On the pinion shaft in a robot's base, two tapered roller bearings 31306 of 30 bore stand back to back on either side of a housing lip, which is 12 mm thick and has a 61 mm bore. Each bearing is 20.75 mm wide overall, but its inner ring only 19 mm, and its outer ring bears on the lip. A nut draws their inner rings toward each other, and a part is needed between those rings, at most 40 mm in outside diameter so that it clears the roller cages, to set the preload to suit each housing as machined. The clamping force must exceed the shaft's peak thrust of 25 kN, the part turns with the shaft in oil, and 1,000 are needed a year.

Without a solid stop the nut's torque would set the preload, and a nut tight enough for 25 kN would crush the bearings' clearance. A plain ring lets the nut be fully tightened while the ring's length sets the preload.

That length is nominally 15.5 mm. Each inner ring ends 20.75 − 19 = 1.75 mm before the lip's face, so the two stand 12 + 2 × 1.75 = 15.5 mm apart. A ring of 12 mm, the same as the lip, would be 3.5 mm too short, and the nut would overload the bearings before it clamped the ring. The part is turned with stock on both ends and then ground to suit: shorter gives more preload.

The 30.1 bore slides over the shaft. The 40 mm outside stays 10.5 mm clear of the lip, and is the most that clears the cages: one of 42 mm would be 2 mm over, and could rub on them. The section is π/4 × (40² − 30.1²) = 545 mm², so 25 kN press it with 46 MPa. Plain C45 takes that without hardening. Chamfers of 0.3 mm keep burrs off the ground faces.

CAD program (build123d, mm):

```python
"""J1 bearing spacer."""

import math
from typing import NamedTuple
from build123d import *

TOP = Plane.XY


def corners(x0, y0, x1, y1):
    return [(x0, y0), (x1, y0), (x1, y1), (x0, y1)]


def chamfered(profile):
    """The points (r, z) of a turned profile; a third number chamfers its corner, and a fourth is that chamfer's second leg."""
    points = []
    for before, (r, z, *size), after in zip(profile[-1:] + profile[:-1], profile, profile[1:] + profile[:1]):
        if not size:
            points.append((r, z))
        for other, leg in zip((before, after), 2 * size):
            share = leg / math.dist((r, z), other[:2])
            points.append((r + (other[0] - r) * share, z + (other[1] - z) * share))
    return points


def half_section(profile, plane=TOP):
    """The face that is revolved about the plane's normal."""
    return plane * Face(Wire.make_polygon([(r, 0, z) for r, z in chamfered(profile)]))


def machine(cuts):
    if cuts:
        add([solid for cut in cuts for solid in cut.solids()], mode=Mode.SUBTRACT)


class Bearing(NamedTuple):
    bore: float
    d: float
    width: float

    @property
    def middle(self):
        return (self.bore + self.d) / 4


# J1's length is the lip's 12 and 1.75 more to each inner ring
SPACERS = {"J1": Bearing(30.1, 40, 15.5), "J4": Bearing(25.1, 32, 4), "J6": Bearing(15.1, 21, 10.5)}


def spacer(axis, stock=0):
    bore, d, width = SPACERS[axis]
    return [(*corner, 0.3 + stock) for corner in corners(bore / 2, -stock, d / 2, width + stock)]


axis = "J1"
profile = spacer(axis)
cuts = ()

with BuildPart() as piece:
    revolve(half_section(profile), Axis.Z)
    machine(cuts)

result = piece.part
```
